At both ends of a servo motor's magnet rotor sits a disc that closes off the magnets and gives the balancing machine metal to drill away; that makes 24,000 a year. It presses onto a 45.05 mm steel shaft seat, where the front one fills 3.04 mm between the core and a 50 mm shaft collar, and the magnets' ends touch it from radius 46 mm outward. Five pegs, 3 mm across and 0.25 mm high, stand out of the core on an 80 mm circle, the stator's bore round it is 103 mm, and it turns at up to 3,000 rpm and 100 °C.

Steel against the magnets' ends would short part of their field, so the ring is aluminium, 5052-H32 sheet. It is blanked with its holes, and only the bore is turned, because a stamped edge would not hold a press fit.

Aluminium grows faster than the shaft. The bore is 44.96 mm, 0.09 mm under the seat, and at 100 °C about 0.05 mm of that is left. A 0.3 mm chamfer starts it onto the shaft.

The outside is 98 mm, which backs the magnets by 3 mm and stays 2.5 mm clear of the stator. Ten 6 mm holes on the 80 mm circle clear the five pegs; spaced evenly, they leave the ring itself in balance. Outside them a band 6 mm wide remains for correction drilling, where a gram counts most.

The model, in CadQuery:

```python
"""Balance ring."""

import cadquery as cq

CORE_SEAT_D = 45
CORE_FIT = 0.05
POLES = 10
RING_OD, RING_T, RING_HOLE_D, RING_PCD, RING_LEAD_IN = 98, 3.04, 6, 80, 0.3  # balance rings
RING_FIT = 0.09  # the aluminium stays tight on the shaft when hot
RING_BORE = CORE_SEAT_D + CORE_FIT - RING_FIT

ring = (
    cq.Workplane("XY")
    .circle(RING_OD / 2)
    .circle(RING_BORE / 2)
    .polarArray(RING_PCD / 2, 0, 360, POLES)
    .circle(RING_HOLE_D / 2)
    .extrude(RING_T)
    .faces("<Z")
    .edges(cq.selectors.RadiusNthSelector(1))
    .chamfer(RING_LEAD_IN)
)

result = ring
```
